A padded thigh cuff swings open by 90° to let a patient into a walking trainer. This pin is the hinge.

- It passes lengthwise of the thigh, head uppermost when the patient stands, through a fork of two steel lugs, each 4.76 mm thick, 48.5 mm over their outer faces and 39 mm apart inside.
- The fork rides on the thigh, which can swing from 15° behind plumb to 100° in front of it.
- The cuff's aluminium leaf, 38 mm tall, turns between them. All bores are 8.1 mm.
- A forward pull of 200 N on the cuff acts 136 mm to the side of the hinge. A lock pin 26 mm away holds against it, so the hinge pin takes about 1,070 N across its axis.
- It must not drop out or work its way up, yet a dealer has to remove it with hand tools.
- It moves by hand a few times a day, indoors, without regular oiling.
- Quantity: 200 a year.

About 1,070 N crosses the pin, shared by two lugs. On a 7.96 mm shank that is 1,070 / 2 / 49.8 mm² = 11 MPa in shear, so the bores set the diameter and not the strength. The leaf nearly fills the fork, which keeps bending small.

The pin is turned from C45 bar and zinc-plated against rust. In 8.1 mm bores it has 0.14 mm of play before plating, enough to turn by hand.

A head 12 mm across and 2.5 mm thick rests on the upper lug, so the pin can't drop through. Below the lower lug a groove of 6 mm diameter takes a standard retaining clip, which comes off with pliers. With the thigh raised past level, gravity pulls the pin out head first, and only the clip holds it. The groove starts 0.4 mm below the lug, so the clip never clamps the fork. The end has a 0.6 mm chamfer to find the bores.

The model, in CadQuery:

```python
"""Cuff hinge pin, drawn along y: its head is at +y, which is up in the fork, and the origin lies under the head."""

import cadquery as cq

T48 = 4.76
CUFF_BLOCK_H = 38
CUFF_FORK = CUFF_BLOCK_H + 1 + 2 * T48

d = 8
grip = CUFF_FORK + 0.3
groove = 6
clip = 0.7
head = 12

r, end = d / 2 - 0.02, -grip - clip - 3.2
result = (
    cq.Workplane("XY")
    .polyline([
        (0, end),
        (r - 0.6, end),
        (r, end + 0.6),
        (r, -grip - clip - 0.2),
        (groove / 2, -grip - clip - 0.2),
        (groove / 2, -grip - 0.1),
        (r, -grip - 0.1),
        (r, 0),
        (head / 2, 0),
        (head / 2, 2.5),
        (0, 2.5),
    ])
    .close()
    .revolve(360, (0, 0, 0), (0, 1, 0))
)
```
